One piece must hold all the optics of a laser rangefinder's tilting head. Positions count from the middle of the tilt axis, with left and right as seen from the front. Shafts join at both sides, 46 mm apart, each with a 10 mm pilot and three M2 screws on 9.2 mm radius, at 0, 130 and 230 degrees, counted from the front on the left side and from the rear on the right; a flat cable leaves through the left one, which has a 5.5 mm bore. The camera (7 mm) looks forward at 0; the laser (6 mm) lies 9 mm left of it. A 15 x 6 x 6 mm prism before them has its back 17.5 mm forward. The 17.3 mm lens, f 42.5, sits 12.7 mm right and 25.8 mm forward, with a 9.9 mm filter behind it. A 1.5 mm light guide runs at 4.8 mm left, 2.5 mm up. The 46 x 22 mm detector board stands 16 mm behind the axis, on 0.5 mm shims, held by two M2 screws: one 20.7 mm left and 7 mm down, one 20.7 mm right and 7 mm up. A black sponge ring, 10 mm outside and 6 mm inside, is squeezed to 3 mm between bench and board round the detector. The covers leave 47 x 26 mm; their floor is held to the bench from below by two M2 screws, 19.5 mm left and right, 19 mm forward. Directions must hold to a few seconds of arc, and no laser light may reach the detector inside. 2,000 a year.

A few seconds of arc over a 40 mm block is about a micron, so nothing may be joined between shafts and optics. The bench is milled from one piece of aluminium 6061, 46 mm wide and 22 mm high, and anodised black against stray light.

- **One direction:** the bores for laser, camera, guide and receiver are all cut from the front in one clamping, so they come out parallel. The laser's bore is 6.3 mm, which leaves room to aim it before its glue cures.
- **Receiver:** its bore steps from 12.6 to 10 to 6 mm, following the light as it narrows. The last step seats the filter.
- **Light barrier:** solid metal, over 2 mm thick, stands between the receiver's bore and those of prism and camera. The lens is bonded on a collar 1.3 mm high, which carries the barrier forward. At the rear the sponge ring closes the 3 mm between the receiver's block and the board.
- **Rear:** it is open behind the laser and camera for their leads, between the receiver's block and a left wall of 4.5 mm, which has the cable's hole.

The part in build123d (millimetres):

```python
"""Optical bench."""

import math
from build123d import *

TILT_Z = 164
LENS_X = 12.7
LENS_D = 17.4
BENCH_W, BENCH_H, BENCH_Y, BENCH_WALL = 46, 22, (24.5, 15.5), 4.5
FLANGE_SCREW_R = 9.2
PILOT_D = 10
TRUNNION_BORE = 5.5
LASER_X, LASER, CAMERA, PRISM, PRISM_Y = -9, (6, 11), (7, 12), (15, 6), 17.5
LASER_BORE = LASER[0] + 0.3  # room to aim the laser along the camera's axis before its glue is cured
GUIDE_D = 1.5
GUIDE_AT = (-4.8, 2.5)
RECEIVER_BORES, RECEIVER_Y = ((12.6, -12), (10, -1), (6, 14)), 13
GLASS_SEAT, COLLAR_D, BLOCK_Y = 1.3, LENS_D - 0.2, -5
HEAD_SCREWS = [(-19.5, -19), (19.5, -19), (16.3, 22.2), (-16.3, 22.2)]
RANGE_BOARD = dict(size=(46, 22), holes=[(-20.7, -7), (20.7, 7)], screw=2, hole=2.7, sockets={})  # it is shifted to the strongest echo, then screwed and staked
ON_Z = (Align.CENTER, Align.CENTER, Align.MIN)
PITCH = {2: 0.4, 2.5: 0.45, 3: 0.5, 4: 0.7}


def tan(degrees):
    return math.tan(math.radians(degrees))


def polar(r, degrees):
    return r * math.cos(math.radians(degrees)), r * math.sin(math.radians(degrees))


def outline(points, plane=Plane.XZ):
    """A sketch of straight lines; a third number is the radius of that corner."""
    with BuildSketch(plane) as sketch:
        with BuildLine():
            Polyline(*[p[:2] for p in points], close=True)
        make_face()
        for p in points:
            if len(p) > 2:
                fillet(sketch.vertices().sort_by_distance(p[:2])[0], p[2])
    return sketch.sketch


def posts(places, d, root, tip, draft=1.5, plane=Plane.XY, stock=0, mode=Mode.ADD):
    """Drafted posts or cored holes from root to tip along the plane's normal, d across at the tip."""
    way, length = math.copysign(1, tip - root), abs(tip - root)
    with Locations(*[Plane(plane.from_local_coords((*p, root)), z_dir=plane.z_dir * way) for p in places]):
        if draft:
            Cone(d / 2 + length * tan(draft), d / 2 - stock * tan(draft), length + stock, align=ON_Z, mode=mode)
        else:
            Cylinder(d / 2, length + stock, align=ON_Z, mode=mode)


def bores(places, d, start, end, plane=Plane.XY):
    posts(places, d, start, end, 0, plane, mode=Mode.SUBTRACT)


def taps(places, level, along, d, depth, through=False, plane=Plane.XY):
    """Tapped holes as (mouth, direction, thread, depth, through)."""
    return [(tuple(plane.from_local_coords((*p, level))), tuple(plane.z_dir * along), d, depth, through) for p in places]


def tap(holes):
    """Cuts tapped holes; a blind one is drilled three pitches deeper."""
    threads, drilled = [], []
    for mouth, along, d, depth, through in holes:
        start = Plane(mouth, z_dir=along).offset(-0.2)
        threads.append(Solid.make_cylinder(d / 2, depth + 0.2 + 0.2 * through, start))
        if not through:
            drilled.append(Solid.make_cylinder((d - PITCH[d]) / 2, depth + 0.2 + 3 * PITCH[d], start))
    for cutters in filter(None, (threads, drilled)):
        add(cutters, mode=Mode.SUBTRACT)


def front_plane(y):
    """Across the line of sight, y in front of the axes."""
    return Plane.XZ.offset(y)


LEFT = Plane((0, 0, TILT_Z), x_dir=(0, -1, 0), z_dir=(-1, 0, 0))
RIGHT = Plane((0, 0, TILT_Z), x_dir=(0, 1, 0), z_dir=(1, 0, 0))
FLANGE_SCREWS = [polar(FLANGE_SCREW_R, a) for a in (0, 130, 230)]


def bench_plan(front=BENCH_Y[0]):
    x, back, inner = BENCH_W / 2, BENCH_Y[1], BENCH_W / 2 - BENCH_WALL
    return outline([(-x, -front), (x, -front), (x, back), (inner, back), (inner, RECEIVER_Y, 2.5), (5, RECEIVER_Y), (5, BLOCK_Y, 2.5), (-inner, BLOCK_Y, 2.5), (-inner, back), (-x, back)], Plane.XY)


PRISM_X, LENS_Y = LASER_X / 2, BENCH_Y[0] + GLASS_SEAT
BENCH_SIDES = [Plane((0, 0, 0), x_dir=axis.x_dir, z_dir=axis.z_dir) for axis in (LEFT, RIGHT)]
BENCH_TAPS = [*taps(FLANGE_SCREWS, BENCH_W / 2, -1, 2, BENCH_WALL, True, BENCH_SIDES[0]), *taps(FLANGE_SCREWS, BENCH_W / 2, -1, 2, 4.2, plane=BENCH_SIDES[1]),
              *taps(HEAD_SCREWS[:2], -BENCH_H / 2, 1, 2, 4), *taps(RANGE_BOARD["holes"], -BENCH_Y[1], 1, 2, 5.2, plane=Plane.XZ)]
BENCH_TAPS[0] = (*BENCH_TAPS[0][:3], 4.2, False)  # this one ends in the front block


def prism_pocket():
    with BuildSketch(front_plane(LENS_Y)) as sketch:
        with Locations((PRISM_X, 0)):
            RectangleRounded(PRISM[0] + 2.4, PRISM[1] + 2.4, 2.2)
    return sketch.sketch


with BuildPart() as bench:
    extrude(bench_plan(), BENCH_H / 2, both=True)
    posts([(LENS_X, 0)], COLLAR_D, BENCH_Y[0], LENS_Y, 0, Plane.XZ)  # the lens is bonded on this collar, which also keeps the laser's light from the receiver
    extrude(prism_pocket(), PRISM_Y - LENS_Y, mode=Mode.SUBTRACT)
    bores([(LASER_X, 0)], LASER_BORE, PRISM_Y, -BLOCK_Y, Plane.XZ)
    bores([GUIDE_AT], GUIDE_D + 0.1, PRISM_Y, -BLOCK_Y, Plane.XZ)
    bores([(0, 0)], CAMERA[0] + 0.1, PRISM_Y, -BLOCK_Y - 1, Plane.XZ)
    for d, end in RECEIVER_BORES:
        bores([(LENS_X, 0)], d, LENS_Y, -end, Plane.XZ)
    for side in BENCH_SIDES:
        bores([(0, 0)], PILOT_D, BENCH_W / 2, BENCH_W / 2 - 2.5, side)
    bores([(0, 0)], TRUNNION_BORE, BENCH_W / 2, BENCH_W / 2 - BENCH_WALL - 0.5, BENCH_SIDES[0])
    tap(BENCH_TAPS)

result = bench.part
```
